600 a year: the body of a clamp that holds a swivelling camera pillar on a rail. Datum: swivel axis at the rail's top; x across, y along, z up.
- Rail: 38 wide, sides 1.5 high, then 45 degrees inward for 3. Hook the +x side.
- Jaw: face at x -16, slides 0.8 on 3 mm pins at y ±13, z 5.5, inside 4.5 mm springs 9.3 long. Grips the rail's -x flank and the turning plate's 45 degree rim, z 12.5 to 14.3.
- Stud: 4.8, along x at z 5.5, to a 10 mm washer at x 30; pulls 1,250 N.
- On z 10.5: a 35 mm thrust washer, 1 thick, under a turning 36 mm plate. Pivot foot 14.25 x 8.95 (long along y), 1.3 deep; M3 countersunk screws from below at (0, ±4.9).
- Stop pin, 4 mm, at (0, -11.5), up to z 14.5; 870 N.
- Rail-end pin, 3 mm, at (23, 4), pointing down.
- The pillar sweeps above z 18. Mark x 10 at the +y end.

The rail, the pivot and the jaw all take their position from this block, so I mill it from solid 6061-T6 and anodise it black. It is 36 mm long.

The hook's lip reaches in to x 17, 2 mm under the rail's edge. The jaw side ends at x -15.2, 0.8 mm short of the jaw, so the stud's pull goes into the rail and the plate, about half into each, and not into a closed gap.

The pivot's foot sits in an oblong recess 1.5 mm deep. Its flat side, 5.3 x 1 mm under the chamfer, takes the plate's half of the pull: 625 N, or 118 MPa, where 6061-T6 yields at about 275. The stop pin is pressed 10 mm deep into the floor, because 870 N acts above it. The springs get 5 mm pockets, 7 deep, and the jaw's pins run on into 3.1 mm bores.

At the +x end a wall rises to z 15.5, 2.5 mm under the pillar. It is cut to R18.3 and clears the plate by 0.3.

The stud's bore passes between the pivot's screws with only 0.55 mm of metal on each side. That is the tightest spot.

The model, in CadQuery:

```python
"""Nadir base."""

import math
import cadquery as cq


class Hole:
    def __init__(self, d, depth, lead=0, point=True, angle=90):
        self.d, self.depth, self.lead, self.point, self.angle = d, depth, lead, point, angle


QUARTER, THREE_EIGHTHS = 6.35, 9.525  # 1/4-20 UNC and 3/8-16 UNC, the camera and tripod threads of ISO 1222
CLEAR = {2: 2.2, 2.5: 2.9, 3: 3.4, 4: 4.5, 5: 5.3, QUARTER: 6.6, THREE_EIGHTHS: 10}
SUNK_HEAD = {3: (6.72, 90), 4: (8.96, 90), THREE_EIGHTHS: (19.84, 82)}  # diameter and angle: ISO 10642, ASME B18.3
POINT_ANGLE = 140
LEAD = 0.3
DOWEL = 3
DOWEL_PRESS = 2.98
DOWN = (0, 0, -1)
LEFT = (-1, 0, 0)
SIDES = (-1, 1)
TICK_DEPTH = 0.2
ARCA = 38
HUB_FACE = 8
RAIL_THICK = 11
RAIL_LAND = 1.5
SLIDE_SCREW = (ARCA / 2, 166.5, 3.4)
SLIDE_SHOULDER = 4
SPACER = 7
BASE_FRONT, BASE_REAR, BASE_HALF, BASE_TOP, BASE_RADIUS = -15.2, 30, 18, 10.5, 2.5
LIP_BOTTOM, LIP_TOP, RAIL_LIP_TIP, DISC_LIP_TIP, LIP_RADIUS = -4, 15.5, 17, 16.2, 2
INDEX_AT, INDEX_LENGTH = 10, 4
RAIL_FLANK = ARCA / 2 + RAIL_LAND  # where the dovetail's flank would meet the rail's top
STUD_HEIGHT = 5.5
STUD_HOLE = Hole(CLEAR[5], BASE_REAR - BASE_FRONT + 0.5, LEAD)
SPRING_AT = 13
SPRING_HOLE = Hole(5, 7, LEAD, False)
GUIDE_HOLE = Hole(DOWEL + 0.1, 11.5)
SPRING_LINES = [(s * SPRING_AT, STUD_HEIGHT) for s in SIDES]
DISC_ROOM = 36.6
SCREW_SINK = 0.2
PIVOT_FOOT = (14.3, 9)
FOOT_SEAT = 1.5
PIVOT_SCREWS = [(0, s * 4.9) for s in SIDES]
SWIVEL_PIN = (0, -11.5)
SWIVEL_DOWEL = 4
SWIVEL_PIN_SEAT = Hole(SWIVEL_DOWEL - DOWEL + DOWEL_PRESS, BASE_TOP + 1, LEAD)
SLIDE_PIN_AT = 23
SLIDE_PIN_SEAT = Hole(DOWEL_PRESS, 6, LEAD)
PLATE_THICK = 5.5
PAD_THICK = 2
PAD_SINK = 0.5
UPRIGHT_AT = 96
TILT_FACE = 77
CAMERA_SEAT = PLATE_THICK - PAD_SINK + PAD_THICK
LENS_HEIGHT = TILT_FACE - HUB_FACE - SPACER - RAIL_THICK - CAMERA_SEAT
MOST_LENS_HEIGHT = 107
SLIDE_PIN = (SLIDE_PIN_AT, SLIDE_SCREW[1] - (SLIDE_SHOULDER + DOWEL) / 2 - UPRIGHT_AT - MOST_LENS_HEIGHT + LENS_HEIGHT)


def level(points, z):
    return [(x, y, z) for x, y, *_ in points]


def point_of(d, angle=POINT_ANGLE):
    return d / 2 / math.tan(math.radians(angle / 2))


def drilled(body, hole, normal, points):
    """The body with a hole at each point, on a face that looks along normal."""
    r, tip = hole.d / 2, point_of(hole.d) * hole.point
    profile = [(0, 0), (r + hole.lead, 0)]
    if hole.lead:
        profile.append((r, -point_of(2 * hole.lead, hole.angle)))
    profile += [(r, -hole.depth), (0, -hole.depth - tip)]
    drill = cq.Workplane("XZ").polyline(profile).close().revolve(360, (0, 0), (0, 1)).val()
    for p in points:
        body = body.cut(drill.moved(cq.Location(cq.Plane(origin=p, normal=normal))))
    return body


def countersunk(d, depth, sink=0.0):
    """A through hole for a countersunk screw whose head lies sink below the face."""
    head, angle = SUNK_HEAD[d]
    return Hole(CLEAR[d], depth, (head - CLEAR[d]) / 2 + sink * math.tan(math.radians(angle / 2)), True, angle)


PIVOT_SCREW_HOLE = countersunk(3, BASE_TOP, SCREW_SINK)

lip = (
    cq.Workplane("XY", origin=(DISC_LIP_TIP, 0, BASE_TOP))
    .box(BASE_REAR - DISC_LIP_TIP, 2 * BASE_HALF, LIP_TOP - BASE_TOP, centered=(False, True, False))
    .edges("|Z and <X")
    .fillet(LIP_RADIUS)
)
base = (
    cq.Workplane("XY", origin=(BASE_FRONT, 0, LIP_BOTTOM))
    .box(BASE_REAR - BASE_FRONT, 2 * BASE_HALF, BASE_TOP - LIP_BOTTOM, centered=(False, True, False))
    .union(lip)
    .edges("|Z and >X")
    .fillet(BASE_RADIUS)
)

# the room for the rail's dovetail
base = base.cut(
    cq.Workplane("XZ")
    .polyline([
        (BASE_FRONT, 0),
        (RAIL_FLANK, 0),
        (RAIL_LIP_TIP, RAIL_LIP_TIP - RAIL_FLANK),
        (RAIL_LIP_TIP, LIP_BOTTOM),
        (BASE_FRONT, LIP_BOTTOM),
    ])
    .close()
    .extrude(BASE_HALF, both=True)
)

# disc room and pivot foot
base = base.cut(cq.Workplane("XY").workplane(offset=BASE_TOP).circle(DISC_ROOM / 2).extrude(LIP_TOP - BASE_TOP))
base = base.cut(cq.Workplane("XY").workplane(offset=BASE_TOP - FOOT_SEAT).slot2D(*PIVOT_FOOT, 90).extrude(FOOT_SEAT))
base = (
    base.edges(cq.selectors.BoxSelector((-5, -8, BASE_TOP - 0.01), (5, 8, BASE_TOP + 0.01)))
    .chamfer(LEAD)
)

# index
base = base.cut(
    cq.Workplane("XY")
    .polyline([(INDEX_AT - TICK_DEPTH, BASE_HALF), (INDEX_AT, BASE_HALF - TICK_DEPTH), (INDEX_AT + TICK_DEPTH, BASE_HALF)])
    .close()
    .extrude(INDEX_LENGTH)
)

base = drilled(base, PIVOT_SCREW_HOLE, DOWN, level(PIVOT_SCREWS, 0))
base = drilled(base, SWIVEL_PIN_SEAT, DOWN, level([SWIVEL_PIN], 0))
base = drilled(base, SLIDE_PIN_SEAT, DOWN, level([SLIDE_PIN], LIP_BOTTOM))
base = drilled(base, STUD_HOLE, LEFT, [(BASE_FRONT, 0, STUD_HEIGHT)])
for hole in (SPRING_HOLE, GUIDE_HOLE):
    base = drilled(base, hole, LEFT, [(BASE_FRONT, y, z) for y, z in SPRING_LINES])

result = base
```
